- Each robot arm has two: one holds the elbow's drive, the other stays empty and turns the corner into the forearm. 240 a year.
- Datum: the barrel's axis; z = 0 is the face of the part turning in front, which needs a 1 mm gap. Angles round the barrel run from the side branch, anticlockwise as seen from the rear.
- Front: a lip seal 153 mm across, 6 wide; behind it a 142 mm gear.
- Drive or forearm seats at z = 61 on a shoulder, with a 115 mm pilot, twelve M5 screws on 132 mm at 15° and every 30°, and a 5 mm dowel at 9°.
- Twelve more M5 screws, at 0° and every 30°, are driven from the rear past that shoulder.
- Side: a flat face 96 mm from the axis, centred at z = 113. It takes a 56 mm spigot, a 5 mm dowel on 132 mm and either eight M8 on 78 mm or twelve M5 on 132 mm. Counted anticlockwise from the rear, as one faces it, the dowel sits at 15°, the M8 start at 22.5° and the M5 at 0°.
- Rear: a removable cap, M4 screws.
- Torque: 480 Nm peak from the drive; its brake holds 640 Nm.

Two hollow cylinders that meet at a right angle, with a shoulder inside, would waste most of a solid block. A sand casting in A356 with cores suits 240 a year; the seats are then machined.

- **Barrel:** 160 mm across with a 5 mm wall, which clears the gear.
- **Inner flange:** 9 mm thick, z = 61 to 70, bored to 115 mm. Its twelve M5 screws hold 12 × 7 kN × 0.15 × 0.066 m = 830 Nm by friction, against 480 from the drive and 640 from its brake.
- **Access:** twelve 10 mm holes between those screws let a driver reach the M5 screws in front.
- **Branch:** 152 mm across, with a 12 mm end wall. Both bolt patterns are tapped through it, so one casting serves both places.
- **Rear rim:** it must pass over the branch at z = 192, but falls to 146 on the other side, which opens the drive to hand and tool.
- **Cap:** four lugs take the M4 threads; the gasket's ledge and their tops are milled in one cut.

The part in CadQuery (millimetres):

```python
"""Elbow housing."""

from math import atan2, cos, degrees, radians, sin, tan
import cadquery as cq

PITCH = {3: 0.5, 4: 0.7, 5: 0.8, 6: 1, 8: 1.25, 10: 1.5, 12: 1.75, 16: 2}
TAP_DRILL = {3: 2.5, 4: 3.3, 5: 4.2, 6: 5, 8: 6.8, 10: 8.5, 12: 10.2, 16: 14}
CLEARANCE = {3: 3.4, 4: 4.5, 5: 5.5, 6: 6.6, 8: 9, 10: 11, 12: 13.5, 16: 18}
CAP_WASHER = {3: (3.2, 7, 0.5), 4: (4.3, 9, 0.8)}  # nylon, to seal a screw's head: bore, outside, thickness
LEAD = 0.5  # lead-in chamfer
DRAFT = tan(radians(1.2))  # of castings and mouldings
CAST_R = 2.5  # inside corners of castings
SEAM = 1  # gap between a housing and the link that it turns
CAP_T = 2.5
CAP_GAP = 2
LUG_H = 18

# z runs from the face of the link that it turns toward its cap; x points along the branch.
d = 160  # housing
wall = 5
axis = 113  # height of the branch
face = 96  # the branch's face
branch_d = 152
branch_t = 12
blend = 7
low = 146  # low side of the rim
slant = (38, -52)  # where the rim starts to fall, and ends
bulge = 20
rib = (61, 70)  # faces of the inner flange
stock = 1.5
ledge = 2  # how far the cap's seat is milled into the wall
lug_d = 10
cap_screw = 4
pilot = 56
corner = CAST_R  # radius behind the branch's face
link = (78, 8, 8)  # bolt circle, thread and count for a link adapter
seal = (153, 6)  # lip seal: diameter, width
gear_d = 142
out = (132, 5, 12)  # output bolt circle, thread, count
access = 10  # way for the output screws and their driver, through inner flange and motor case
mount = 132  # circle of the housing screws, their dowel and the keeper screws
ring_d = 115  # circular spline
dowel_d = 5

r = d / 2
room_r = d / 2 - wall
top = axis + branch_d / 2 + 3
seat = room_r + ledge  # of the cap's gasket
cap_z = low - 2 - CAP_T
half_pitch = 180 / out[2]
lug_angle = 90 - half_pitch / 2
dowel_angle = 0.6 * half_pitch  # the motor case's dowel stands between an access hole and a screw
relief = max(gear_d + 2, out[0] + access + 1)  # the gear's room is cleared, and the inner flange's front faced, to here
rear_relief = min(relief, 2 * (room_r - CAST_R) - 1)  # and its back to here
access_depth = rib[1] - rib[0] + stock + CAST_R + 0.5  # past the corner behind that flange
over = 30

# The side lugs stand between the drivers' ways to the output screws and the housing screws.
lug_r = seat - CAP_GAP - CAP_WASHER[cap_screw][1] / 2 - 0.5
lugs = [(lug_r * cos(radians(lug_angle)), k * lug_r * sin(radians(lug_angle))) for k in (1, -1)]
lugs += [(-bulge - lug_r * cos(radians(40)), k * lug_r * sin(radians(40))) for k in (1, -1)]


def turn(*points):
    """Revolves a half section of (radius, z) corners about z."""
    return cq.Workplane("XZ").polyline(points).close().revolve(360, (0, 0, 0), (0, 1, 0))


def branch_plane(x=face):
    return cq.Workplane(cq.Plane(origin=(x, 0, axis), xDir=(0, 0, 1), normal=(1, 0, 0)))


def oval(radius, z):
    """The housing's plan where it bulges."""
    return cq.Workplane("XY", origin=(-bulge / 2, 0, z)).slot2D(bulge + 2 * radius, 2 * radius)


def housing_skin():
    """Barrel, branch and bulge, before the rim is cut."""
    slope = cq.Plane(origin=(0, 0, rib[0] - 2 * stock - r * DRAFT), xDir=(1, 0, 0), normal=(0, -DRAFT, 1))
    swell = (
        oval(r, 0)
        .extrude(top + over)
        .cut(cq.Workplane(slope).rect(4 * d, 4 * d).extrude(-d))
        .faces("<Z")
        .edges()
        .fillet(3)
        .intersect(cq.Workplane("XY", origin=(-2 * d, 0, 0)).box(2 * d, 2 * d, 2 * d, centered=False))
        .mirror("XZ", union=True)
    )
    barrel = (
        cq.Workplane(cq.Plane(origin=(0, 0, SEAM), xDir=(-1, 0, 0), normal=(0, 0, 1)))
        .circle(r)
        .extrude(top + over - SEAM)
    )
    return (
        barrel.union(branch_plane().circle(branch_d / 2).extrude(-face))
        .edges()
        .filter(lambda e: e.geomType() not in ("LINE", "CIRCLE"))
        .fillet(blend)
        .union(swell)
    )


def rim_cutter():
    """All that lies behind the slanted rim."""
    points = [(-2 * r, low), (slant[1], low), (slant[0], top), (2 * r, top), (2 * r, top + 60), (-2 * r, top + 60)]
    side = cq.Face.makeFromWires(cq.Wire.makePolygon([cq.Vector(x, 0, z) for x, z in points], close=True))
    side = side.fillet2D(r / 4, [v for v in side.Vertices() if abs(v.X) < r])
    half = cq.Solid.extrudeLinear(side, cq.Vector(0, d, -d * DRAFT))
    return cq.Workplane(obj=half).mirror("XZ", union=True)


def housing_room():
    """The cored hollow, less the inner flange and the cap's lugs."""
    rib_front, rib_rear = rib[0] - stock, rib[1] + stock
    front = (
        cq.Workplane("XY", origin=(0, 0, seal[1] + 4))
        .circle(room_r)
        .extrude(rib_front - seal[1] - 4)
        .faces(">Z")
        .edges()
        .fillet(CAST_R)
    )
    rear = oval(room_r, rib_rear).extrude(top + over - rib_rear).faces("<Z").edges().fillet(CAST_R)
    flange = cq.Workplane("XY", origin=(0, 0, rib_front))
    room = (
        branch_plane(face - branch_t)
        .circle(branch_d / 2 - wall)
        .extrude(branch_t - face)
        .faces(">X")
        .edges()
        .fillet(corner)
        .cut(flange.box(2 * face, d, rib_rear - rib_front, centered=(True, True, False)))
        .union(front)
        .union(rear)
        .union(flange.circle(ring_d / 2 - 2 * stock).extrude(rib_rear - rib_front))
    )
    for x, y in lugs:
        outward = degrees(atan2(y, x + bulge * (x < 0)))
        room = room.cut(
            cq.Workplane("XY", origin=(x, y, cap_z + stock))
            .transformed(rotate=(0, 0, outward))
            .center(lug_d / 2, 0)
            .slot2D(2 * lug_d, lug_d)
            .extrude(-LUG_H - stock)
        )
    return room


def tapped(size, depth):
    """A blind thread, drilled three pitches deeper."""
    drill = TAP_DRILL[size] / 2
    end = depth + 3 * PITCH[size]
    return turn((0, 0), (size / 2, 0), (size / 2, -depth), (drill, -depth), (drill, -end), (0, -end - drill / tan(radians(59))))


piece = housing_skin().cut(rim_cutter()).cut(housing_room())

# seat of the lip seal, the gear's room, and the pilot for the motor case
piece = piece.cut(
    turn((0, SEAM), (seal[0] / 2 + LEAD, SEAM), (seal[0] / 2, SEAM + LEAD), (seal[0] / 2, SEAM + seal[1]), (room_r - 1, SEAM + seal[1]),
         (room_r - 1, seal[1] + 4), (0, seal[1] + 4))
)
piece = piece.cut(
    turn((0, SEAM), (relief / 2, SEAM), (relief / 2, rib[0]), (ring_d / 2 + LEAD, rib[0]), (ring_d / 2, rib[0] + LEAD), (ring_d / 2, rib[1]),
         (rear_relief / 2, rib[1]), (rear_relief / 2, rib[1] + stock), (0, rib[1] + stock))
)

# housing screws, one between each two access holes, and the dowel
inner_flange = cq.Workplane("XY", origin=(0, 0, rib[0]))
rib_t = rib[1] - rib[0]
piece = (
    piece.cut(inner_flange.polarArray(mount / 2, half_pitch, 360, out[2]).circle(CLEARANCE[out[1]] / 2).extrude(rib_t))
    .cut(inner_flange.polarArray(out[0] / 2, 0, 360, out[2]).circle(access / 2).extrude(access_depth))
    .cut(inner_flange.polarArray(mount / 2, dowel_angle, 360, 1).circle(dowel_d / 2).extrude(rib_t))
)

# the gasket's seat, its ledge and the lugs' tops are milled in one cut
piece = piece.cut(oval(seat, cap_z).extrude(top))
for x, y in lugs:
    piece = piece.cut(tapped(cap_screw, 9).translate((x, y, cap_z)))

# the branch takes the next joint's output on its outer circle, or a link adapter on its inner one
pilot_hole = (
    branch_plane()
    .circle(pilot / 2)
    .extrude(-branch_t)
    .union(branch_plane().circle(pilot / 2 + LEAD).extrude(-1 - LEAD, taper=45))
)
piece = (
    piece.cut(pilot_hole)
    .cut(branch_plane().polarArray(out[0] / 2, 0, 360, out[2]).circle(out[1] / 2).extrude(-branch_t))
    .cut(branch_plane().polarArray(out[0] / 2, half_pitch, 360, 1).circle(dowel_d / 2).extrude(-branch_t))
    .cut(branch_plane().polarArray(link[0] / 2, 180 / link[2], 360, link[2]).circle(link[1] / 2).extrude(-branch_t))
)

result = piece
```
